A robot arm is bolted to the top of a welded pedestal, and this is the piece it stands on. Measured from the centre, the robot's foot is 372 mm square, with M16 bolts, 40 mm long, through 22 mm of iron at ±160 and ±120 mm. It is located by a 10 mm round dowel at (0, -174) and a diamond pin with an 8 mm shank at (0, 174). Below, four 80 mm square legs stand at ±260 mm, joined by rails along the edges, all welded on. Fitters must reach eight M10 socket screws on a 108 mm circle, and a drain plug inside it, from underneath. The robot tilts the joint with up to 1,960 N m and twists it with 3.2 kN m in a crash. The seat must be flat after welding; 200 are needed a year.

Welding pulls a plate out of flat, so the seat has to be made afterwards. I laser cut a 600 mm square of S235, 22 mm thick, and face 2 mm off once the legs are on. The outline ends flush with the legs' outer faces.

The remaining 20 mm is tapped right through. The M16 bolts reach 40 - 22 = 18 mm into it, which is 1.1 diameters. With about 44 mm² of thread in shear per millimetre, a bolt at 60 kN loads the plate's threads to 60,000 / (44 × 18) = 76 MPa, and S235 yields in shear at about 130 MPa. Tilting across a corner pulls one bolt with about 1,960 / 0.4 = 4.9 kN, which is little for that thread. Friction takes the crash: four bolts at 60 kN, 200 mm from the centre, hold 4 × 60 × 0.15 × 0.2 = 7.2 kN m.

The M10 heads reach out to 108 + 16 = 124 mm, so the service hole is 130 mm. Threads and both pin holes are drilled and reamed after facing, so weld distortion doesn't move them. The pin holes are reamed 0.02 mm under size, to hold their pins.

CAD program (build123d, mm):

```python
"""Top plate."""

import math
from types import SimpleNamespace as Sizes
from build123d import *

STOCK = 3
PITCH = {3: 0.5, 4: 0.7, 5: 0.8, 6: 1, 8: 1.25, 10: 1.5, 12: 1.75, 16: 2}
DOWEL_GRIP = 0.02  # off the reamed hole that a dowel stays in
TOP_W = 600
TOP_T = 20
TOP_STOCK, SERVICE_D = 2, 130  # faced off after welding; the way to the base's drain plug and carrier screws
TUBE_R = 6
FOOT_BOLTS = (320, 240)
FOOT_DOWEL = 174
DIAMOND_SHANK = 8


def up(z, x=0, y=0):
    return Pos(x, y, z)


def grid(w, h):
    return [Pos(x * w / 2, y * h / 2) for x, y in ((1, 1), (-1, 1), (-1, -1), (1, -1))]


def on(place, pattern, z=0):
    return [place * p * Pos(0, 0, z) for p in pattern]


HERE = [Location()]
FOOT_DOWELS = [Pos(0, -FOOT_DOWEL), Pos(0, FOOT_DOWEL)]


def rounded(corners):
    """A polygon of corners (x, y, r), each rounded by its r."""
    points, edges, ends = [Vector(*c[:2]) for c in corners], [], []
    for k, p in enumerate(points):
        a, b = (points[k - 1] - p).normalized(), (points[(k + 1) % len(points)] - p).normalized()
        cut = (corners[k][2] if len(corners[k]) > 2 else 0) / math.tan(math.radians(a.get_angle(b)) / 2)
        ends.append((p + a * cut, -a, p + b * cut))
    for (start, way, end), after in zip(ends, ends[1:] + ends[:1]):
        edges += [Edge.make_tangent_arc(start, way, end)] if (end - start).length > 1e-6 else []
        edges += [Edge.make_line(end, after[0])] if (after[0] - end).length > 1e-6 else []
    face = Face(Wire(edges))
    return face if face.normal_at().Z > 0 else -face


def oblong(w, h, r, x=0, y=0):
    return rounded([(x + p.position.X, y + p.position.Y, r) for p in grid(w, h)])


def spun(profile):
    """A body of revolution about z, from corners (r, z) or (r, z, radius)."""
    return Solid.revolve(rounded(profile).moved(Rot(90, 0, 0)), 360, Axis.Z)


def tube(bore, od, z0, z1):
    return spun([(bore / 2, z0), (od / 2, z0), (od / 2, z1), (bore / 2, z1)])


def rod(d, z0, z1):
    return tube(0, d, z0, z1)


def prism(outline, z0, z1):
    return Solid.extrude(outline.moved(Pos(0, 0, z0)), (0, 0, z1 - z0))


FEATURES = []


def feature(kind, name, places, cutter, mode=Mode.SUBTRACT, **sizes):
    places = [places] if isinstance(places, Location) else places
    FEATURES.append(Sizes(kind=kind, name=name, places=places, **sizes))
    add([cutter.moved(p) for p in places], mode=mode)


def plate(outline, z0, z1):
    feature("plate", "outline", HERE, prism(outline, z0, z1), Mode.ADD, outline=outline, z0=z0, z1=z1)


def flat(name, place, w, h, above=STOCK + 1):
    feature("flat", name, place, prism(oblong(w, h, 0), 0, above), w=w, h=h, above=above)


def point(d, depth):
    """The end of a drilled hole: a 140 degree point."""
    return [(d / 2, -depth), (0, -depth - d / 2 * math.tan(math.radians(20)))]


def ream(name, places, d, depth, deeper=1):
    core = round(d - 0.2, 1)
    feature("ream", name, places, spun([(0, 0), (d / 2 + 0.3, 0), (d / 2, -0.3), (d / 2, -depth), (core / 2, -depth), *point(core, depth + deeper)]), d=round(d, 3), depth=depth, core=core, deeper=deeper)


def tap(name, places, m, depth, pitch=None):
    pitch = pitch or PITCH[m]
    core = round(m - pitch + 0.01, 1)
    feature("tap", name, places, spun([(0, 0), (m / 2, 0), (m / 2, -depth), (core / 2, -depth), *point(core, depth + 2 * pitch)]), d=m, depth=depth, pitch=pitch, core=core)


def holes(places, d, depth=50):
    """Plain round holes, right through the plate."""
    add([rod(d, -depth, depth).moved(p) for p in places], mode=Mode.SUBTRACT)


with BuildPart() as top:
    plate(oblong(TOP_W, TOP_W, TUBE_R), 0, TOP_T + TOP_STOCK)
    holes(HERE, SERVICE_D)
    flat("robot's seat", up(TOP_T), TOP_W + 4, TOP_W + 4)
    tap("foot bolts", on(up(TOP_T), grid(*FOOT_BOLTS)), 16, TOP_T + 4.5)
    ream("foot dowel", FOOT_DOWELS[0] * up(TOP_T), 10 - DOWEL_GRIP, TOP_T + 1)
    ream("diamond pin", FOOT_DOWELS[1] * up(TOP_T), DIAMOND_SHANK - DOWEL_GRIP, TOP_T + 1)

result = top.part
```
